- Couples a turret's motor to the shaft of a driven tool. Datum: the shaft's end; plus is toward the motor.
- The shaft is 13.99 in diameter down to -11.3, and widens from there to 15 at -12.5. It has a 5 mm cross hole at -6.5 for a spring pin 24 long.
- A fixed sleeve and seal end at -12.5 and must not be touched.
- The turret's coupling has a slot for a tang 6 thick and 20 wide, from +4.5 to +12.5. Below that, its bore takes a collar of 27.
- Transmits 25 N m both ways, starting, stopping and reversing, at up to 6,000 rpm.
- Slides into the slot at every tool change, often slightly out of line.
- Coolant mist; 1,000 pieces a year.

Flanks that slide and take reversing blows need a hard skin on a tough core: 20MnCr5, turned and milled, the pin hole drilled while soft, then carburised to 58 HRC with bore and flanks ground.

The collar uses the full 27 mm. The pin bears on 5 mm of wall at each end: 25,000 / 19 / (5 x 5) = 53 MPa. The bore is 12 mm deep and bottoms on the shaft, which fixes the tang's height and leaves 0.5 mm to the sleeve. Above it, 4.5 mm of solid steel carries the tang.

For entry, the tang's ends taper at 30 degrees over the top 4 mm, its long edges have 0.8 mm chamfers, and the collar's rim is tapered too. A 0.5 mm radius at the tang's root avoids a sharp notch.

The model, in CadQuery:

```python
"""Drive tang. Origin: the collar's open end, 12 mm below the shaft's end; z rises toward the motor.

FACE, STEP_TOP, SHAFT_TOP, COLLAR, TANG_TIP and PIN are heights in the whole tool, where this origin lies at COLLAR.
"""

from math import radians, tan
import cadquery as cq

FACE = 60
SHAFT_TOP = 130.5
TANG_BORE = 14
STEP_TOP = FACE + 58
COLLAR_D, COLLAR, TANG_TIP, TANG_T, TANG_H, TANG_W = 27, STEP_TOP + 0.5, FACE + 83, 6, 8, 20
COLLAR_H, COLLAR_LEAD, TANG_LEAD, LEAD_SLOPE, TANG_EDGE, TANG_ROOT = TANG_TIP - TANG_H - COLLAR, 2, 4, tan(radians(30)), 0.8, 0.5
PIN_D = 5
PIN = FACE + 64

tang = (
    cq.Workplane("XZ")
    .moveTo(TANG_BORE / 2 + 1, 0)
    .lineTo(COLLAR_D / 2 - 0.5, 0)
    .lineTo(COLLAR_D / 2, 0.5)
    .lineTo(COLLAR_D / 2, COLLAR_H - COLLAR_LEAD)
    .lineTo(COLLAR_D / 2 - COLLAR_LEAD * LEAD_SLOPE, COLLAR_H)
    .lineTo(TANG_W / 2, COLLAR_H)
    .lineTo(TANG_W / 2, COLLAR_H + TANG_H - TANG_LEAD)
    .lineTo(TANG_W / 2 - TANG_LEAD * LEAD_SLOPE, COLLAR_H + TANG_H)
    .lineTo(0, COLLAR_H + TANG_H)
    .lineTo(0, SHAFT_TOP - COLLAR)
    .lineTo(TANG_BORE / 2, SHAFT_TOP - COLLAR)
    .lineTo(TANG_BORE / 2, 1)
    .close()
    .revolve(360, (0, 0, 0), (0, 1, 0))
)

# flanks, round at the root
flanks = (
    cq.Workplane("XZ", origin=(0, 0, COLLAR_H + TANG_H))
    .rarray(TANG_T + TANG_W, 1, 2, 1)
    .rect(TANG_W, 2 * TANG_H)
    .extrude(TANG_W, both=True)
    .edges("|Y")
    .fillet(TANG_ROOT)
)

# lead-in along both top edges
lead_in = (
    cq.Workplane("XZ", origin=(0, 0, COLLAR_H + TANG_H))
    .pushPoints([(-TANG_T / 2, 0), (TANG_T / 2, 0)])
    .polygon(4, 2 * TANG_EDGE)
    .extrude(TANG_W, both=True)
)

pin_hole = (
    cq.Workplane("YZ", origin=(0, 0, PIN - COLLAR))
    .circle(PIN_D / 2)
    .extrude(COLLAR_D, both=True)
)

result = tang.cut(flanks).cut(lead_in).cut(pin_hole)
```
